The box joins a small robot vehicle's axle, mast, battery and electronics. Datum: axle centre; x forward, y left, z up, mm. Its underside lies at z=18.

Floor holes (x,y):
- 5.3: (±14,±54)
- 4.5: (0,±54); mast flange (Ø47), (-52±13.8,±13.8)
- 8.4: (-36,±44), (93,±44)
- 5.4: (28.8,±24), (95.2,±24), (-62,±39)
- 4.2: (-25,±46), (19,±46)

Rear wall (y,z): 16.2 at (24,38), (24,66), (52,38), (52,66), (-28,68); 12.2 at (-54,40).
Left wall (x,z): 16.2 at (27,80); 12.2 at (27,60); 28.7×22 at (-3,72).

The 115 mm battery lies across, with 7.5 mm of padding at each end; its straps reach x=100.7. The 3 mm lid rests at z=93. Its 29.2 mm slot, from the Ø28.6 mast to the rear edge, must be closed. Beside the walls, suspension moves beyond y=±78.

In rough driving the axle mounts push up with 880 N; stops hit the underside with 470 N at (±53,±59). Dry, dusty use; 100 yearly.

Everything bolts to one floor, so I fold the box from a single laser-cut blank of 2 mm 5052-H32, which bends without cracking, and powder coat it. All holes are cut in the flat, which keeps those in each face true to each other.

The contents set the size. Battery and padding need 130 mm inside, so the box is 134 mm wide. The floor must reach from the mast flange's rear edge at x = −75.5 to the straps at 100.7, and 186 mm outside covers that. The walls end at z = 93, where the lid rests.

The stops strike close to the long walls' folds, where the upright wall stiffens the thin floor. The long walls lap over the ends of the short ones, and the corners stay open with a 0.2 mm gap, so no welding is needed. At the floor, though, each corner has a notch 4 mm square and 5 mm high, and the rear wall has a 2 mm square relief on each side of the tongue. Left empty, these six openings and the four corner gaps, each 70 mm high, would let dust into the box, so I have all of them filled with silicone after coating. It is a neutral-cure grade, which doesn't corrode the aluminium or the contacts, and it is struck off flush with the walls' tops, so that the lid still lies flat.

A 28.6 mm tongue, folded in from the rear wall, fills the lid's slot flush with its top. It is hollowed round the mast with 0.3 mm of play.

CAD program (CadQuery, mm):

```python
"""Box. In the axle's coordinates. The long walls lap over the ends of the short ones.
The open corners and the reliefs beside the tongue are filled with neutral-cure silicone after coating."""

import math
import cadquery as cq

SCREW_HOLE = 5.3
BLOCK_Y = 54
BLOCK_PITCH = 28
BOX_X, BOX_L, BOX_W, BOX_H, BOX_Z = 13, 186, 134, 78, 18  # its middle and its underside, from the axle
SHEET = 2
LID_T = 3
BEND_R, CORNER_GAP, EAR_GAP = 2, 0.2, 1  # folded, with open corners
BOX_REAR = BOX_X - BOX_L / 2
LID_Z = BOX_Z + BOX_H - LID_T
PILLARS = [(x, s * 44) for x in (-36, 93) for s in (1, -1)]
PILLAR_HOLE = 8.4
LID_PLAY = 0.3  # round the mast, and beside the box's tongue, which fills the lid's slot
TONGUE_SHORT, TONGUE_RELIEF = 5, (2, 2)  # its horns end this far behind the mast's axis
MAST_X = -52
MAST_D = 28.575
FOOT_PCD = 39
BATTERY_X = 62
BATTERY = (46, 115, 46)
STRAP_Y = 24
STRAP_T = SHEET
STRAP_SCREW = 8
STRAP_PLAY = 0.2
STRAP_HALF = BATTERY[0] / 2 + STRAP_PLAY + STRAP_T
STRAP_SCREWS = [(BATTERY_X + a * (STRAP_HALF + STRAP_SCREW), b * STRAP_Y) for a in (1, -1) for b in (1, -1)]
BOARD_X = -3
BOARD_HOLES = [(a * 22, b * 46) for a in (1, -1) for b in (1, -1)]
MOTOR_SOCKETS = [(24, 66), (24, 38), (52, 38), (52, 66)]  # y and z on the rear wall
STOP_BUTTON, FUSE_HOLDER = (-28, 68), (-54, 40)  # y and z on the rear wall
COMMAND_SOCKET, CHARGE_SOCKET, MAIN_SWITCH = (27, 80), (27, 60), (-3, 72)  # x and z on the left wall
PANEL_HOLE, SMALL_PANEL_HOLE, SWITCH_CUT = 16.2, 12.2, (28.7, 22)  # GX16 and 16 mm button; M12 sockets; 31 x 25 rocker
CLIP_X = -62
CLIP_Y = 26
CLIP_REACH = 13
M4_HOLE, CLINCH_HOLE, STANDOFF_HOLE = 4.5, 5.4, 4.2  # for M4 screws, M4 clinch nuts and M3 clinch standoffs
SIDES = (-1, 1)  # right, left
FOOT_SCREWS = [(a * FOOT_PCD / math.sqrt(8), b * FOOT_PCD / math.sqrt(8)) for a in (1, -1) for b in (1, -1)]
BLOCK_SCREWS = [(k * BLOCK_PITCH / 2, s * BLOCK_Y) for s in SIDES for k in (1, -1)]
CLIP_SCREWS = [(CLIP_X, s * (CLIP_Y + CLIP_REACH)) for s in SIDES]
BOX_FLOOR_HOLES = [  # (x, y, diameter)
    *[(x, y, SCREW_HOLE) for x, y in BLOCK_SCREWS],
    *[(0, s * BLOCK_Y, M4_HOLE) for s in SIDES],  # the axle's set screws are reached through these
    *[(x, y, PILLAR_HOLE) for x, y in PILLARS],
    *[(MAST_X + x, y, M4_HOLE) for x, y in FOOT_SCREWS],
    *[(x, y, CLINCH_HOLE) for x, y in STRAP_SCREWS + CLIP_SCREWS],
    *[(BOARD_X + x, y, STANDOFF_HOLE) for x, y in BOARD_HOLES],
]
BOX_REAR_HOLES = [*[(*p, PANEL_HOLE) for p in (*MOTOR_SOCKETS, STOP_BUTTON)], (*FUSE_HOLDER, SMALL_PANEL_HOLE)]
BOX_LEFT_HOLES = [(*COMMAND_SOCKET, PANEL_HOLE), (*CHARGE_SOCKET, SMALL_PANEL_HOLE)]
MAST_HOLE, TONGUE_W, BOX_TOP = MAST_D + 2 * LID_PLAY, MAST_D, BOX_Z + BOX_H

fold = BEND_R + SHEET
ear_z = BOX_Z + fold + EAR_GAP


def channel(plane, width):
    """The section of the floor with two walls folded up."""
    outer, inner, flat = width / 2, width / 2 - SHEET, width / 2 - fold
    return (
        cq.Workplane(plane, origin=(BOX_X, 0, 0))
        .moveTo(-outer, LID_Z)
        .lineTo(-outer, BOX_Z + fold)
        .tangentArcPoint((-flat, BOX_Z), relative=False)
        .lineTo(flat, BOX_Z)
        .tangentArcPoint((outer, BOX_Z + fold), relative=False)
        .lineTo(outer, LID_Z)
        .lineTo(inner, LID_Z)
        .lineTo(inner, BOX_Z + fold)
        .tangentArcPoint((flat, BOX_Z + SHEET), relative=False)
        .lineTo(-flat, BOX_Z + SHEET)
        .tangentArcPoint((-inner, BOX_Z + fold), relative=False)
        .lineTo(-inner, LID_Z)
        .close()
    )


across = channel("YZ", BOX_W).extrude(BOX_L / 2 - fold, both=True)
along = channel("XZ", BOX_L).extrude(BOX_W / 2 - fold, both=True)

ears = cq.Workplane("XY", origin=(BOX_X, 0, ear_z))
long_walls = ears.pushPoints([(0, s * (BOX_W - SHEET) / 2) for s in SIDES]).rect(BOX_L, SHEET).extrude(LID_Z - ear_z)
short_walls = (
    cq.Workplane("XY", origin=(BOX_X, 0, ear_z))
    .pushPoints([(s * (BOX_L - SHEET) / 2, 0) for s in SIDES])
    .rect(SHEET, BOX_W - 2 * (SHEET + CORNER_GAP))
    .extrude(LID_Z - ear_z)
)

# folded in from the rear wall, flush with the lid
tip = MAST_X - TONGUE_SHORT
tongue = (
    cq.Workplane("XZ")
    .moveTo(BOX_REAR, ear_z)
    .lineTo(BOX_REAR + SHEET, ear_z)
    .lineTo(BOX_REAR + SHEET, BOX_TOP - fold)
    .tangentArcPoint((BOX_REAR + fold, BOX_TOP - SHEET), relative=False)
    .lineTo(tip, BOX_TOP - SHEET)
    .lineTo(tip, BOX_TOP)
    .lineTo(BOX_REAR + fold, BOX_TOP)
    .tangentArcPoint((BOX_REAR, BOX_TOP - fold), relative=False)
    .close()
    .extrude(TONGUE_W / 2, both=True)
)

box = across.union(along).union(long_walls).union(short_walls).union(tongue)

box = box.cut(cq.Workplane("XY", origin=(MAST_X, 0, LID_Z)).circle(MAST_HOLE / 2).extrude(2 * LID_T))
box = box.cut(
    cq.Workplane("YZ", origin=(BOX_REAR, 0, 0))
    .pushPoints([(s * (TONGUE_W + TONGUE_RELIEF[0]) / 2, LID_Z - TONGUE_RELIEF[1] / 2) for s in SIDES])
    .rect(*TONGUE_RELIEF)
    .extrude(SHEET)
)

for plane, origin, holes in (
    ("XY", (0, 0, BOX_Z), BOX_FLOOR_HOLES),
    ("YZ", (BOX_REAR, 0, 0), BOX_REAR_HOLES),
    ("XZ", (0, BOX_W / 2, 0), BOX_LEFT_HOLES),
):
    cutters = cq.Workplane(plane, origin=origin)
    for u, v, d in holes:
        cutters = cutters.moveTo(u, v).circle(d / 2)
    box = box.cut(cutters.extrude(SHEET))

box = box.cut(cq.Workplane("XZ", origin=(0, BOX_W / 2, 0)).moveTo(*MAIN_SWITCH).rect(*SWITCH_CUT).extrude(SHEET))

result = box
```
